Four servos stand side by side in a robot's narrow keel. One upright plate carries them and steadies the inner ends of the four wheel axles.

Datum: floor centre; y rearward, z up; mm.

- Keel: slot 4.2 wide on x 0, floor z 9.5, end walls y ±41.5.
- Above: gear case at z 65.75, ahead of y −22; behind that, a deck groove with its roof at z 66.6.
- Servo shafts (y, z): (−9.8, 22.5), (9.8, 22.5), (−30, 42.7), (30, 42.7). Cases 12.2 × 23, centred 5.5 above the shafts; lug holes 28 apart, M2 screws. A lead grommet 3.4 wide stands 1.2 out of each upper end and must pass through.
- Axle spigots: 10 diameter, at y ±30, z 22.5.
- Leads: each stays on one side of the plate as routed; a spare way across is kept near y 0, z 55.
- Servo torque 0.13 N m.
- Indoors; 50 a year.

Everything here lies in one plane, so a flat PLA plate 4 mm thick does the job. Filament printed flat, it gets all its openings in one setup without support. At stall, the 13 N on the gear teeth puts at most about 14 N across a lug screw. The gear stands 11 mm off the plate, so the lug also tips on its edge, 6 mm from the screws, and pulls each with about 12 N. Both are small loads for M2 screws, and these cut their own threads in 1.6 mm pilots.

Each servo window is 12.6 × 24 mm, longer than the case needs. The servo can be held 0.6 mm low while its grommet passes a 3.8 mm notch at the top, then lifted to its screw holes.

The spigots run in 10.25 mm holes, so the plate supports the axles and fixes the gears' centres from the same piece as the servos.

A 32 × 12 mm slot is the spare way across for leads; as routed, none needs it. The top edge steps from z 65.5 in front, under the gear case, to 66.6 behind, where it enters the deck's groove. The lower corners are bevelled to find the keel slot.

The model, in CadQuery:

```python
"""Drive plate."""

import cadquery as cq

PLAY = 0.25  # spigots in their holes, on the diameter
FIT = 0.1  # windows, notches and plate ends clear by twice this a side
LEAD_IN = 0.4
PILOT_D = 1.6
MODULE = 1
FLOOR_Z = 9.5
ROOM_Y = 41.5
WHEEL_R = 22.5
WHEELBASE = 60
SPIGOT_D = 10
WHEELS = {"front right": (-1, -WHEELBASE / 2, 105, (1, 0)), "front left": (1, -WHEELBASE / 2, 5, (0, 1)),
          "rear right": (-1, WHEELBASE / 2, 101, (0, 1)), "rear left": (1, WHEELBASE / 2, 20, (-1, 0))}
DRIVE_TEETH = 20
DRIVE_CENTRES = DRIVE_TEETH * MODULE + 2 * FIT  # opened for the play of plate and journals
SERVO_L, SERVO_W, SERVO_NOSE = 23, 12.2, 6
LUG_HOLES = 28
GROMMET = (3.4, 1.2, 2)
WINDOW_SHIFT = 0.6
SERVO_MIDDLE = SERVO_L / 2 - SERVO_NOSE
PLATE_T, PLATE_FRONT_Z, PLATE_STEP_Y, PLATE_TENON = 4, 65.5, -22, 1
WINDOW_L, WINDOW_W, WINDOW_Z = 32, 12, 55  # a spare way across for leads
DECK_Z = 65.6
SIDES = (-1, 1)


def servo_shaft(wheel):
    """Where a wheel's servo has its shaft: y, z."""
    _, y, _, (dy, dz) = WHEELS[wheel]
    return y + dy * DRIVE_CENTRES, WHEEL_R + dz * DRIVE_CENTRES


end, foot, top = ROOM_Y - 2 * FIT, FLOOR_Z, DECK_Z + PLATE_TENON
lead = 2 * LEAD_IN
middles = [(y, z + SERVO_MIDDLE) for y, z in map(servo_shaft, WHEELS)]

result = (
    cq.Workplane("YZ", origin=(-PLATE_T / 2, 0, 0))
    .polyline([(-end, foot + lead), (-end + lead, foot), (end - lead, foot), (end, foot + lead), (end, top),
               (PLATE_STEP_Y, top), (PLATE_STEP_Y, PLATE_FRONT_Z), (-end, PLATE_FRONT_Z)])
    .close()
    .extrude(PLATE_T)
    .pushPoints([(y, z - WINDOW_SHIFT / 2) for y, z in middles])
    .rect(SERVO_W + 4 * FIT, SERVO_L + 4 * FIT + WINDOW_SHIFT)
    .cutBlind(PLATE_T)
    .pushPoints(middles)
    .rect(GROMMET[0] + 4 * FIT, SERVO_L + 4 * FIT + 2 * WINDOW_SHIFT)  # notch for the lead
    .cutBlind(PLATE_T)
    .pushPoints([(y, z + s * LUG_HOLES / 2) for y, z in middles for s in SIDES])
    .circle(PILOT_D / 2)
    .cutBlind(PLATE_T)
    .pushPoints([(0, WINDOW_Z)])
    .slot2D(WINDOW_L, WINDOW_W)
    .cutBlind(PLATE_T)
    .pushPoints([(s * WHEELBASE / 2, WHEEL_R) for s in SIDES])  # the inner bearings of all four axles
    .circle((SPIGOT_D + PLAY) / 2)
    .cutBlind(PLATE_T)
)
```
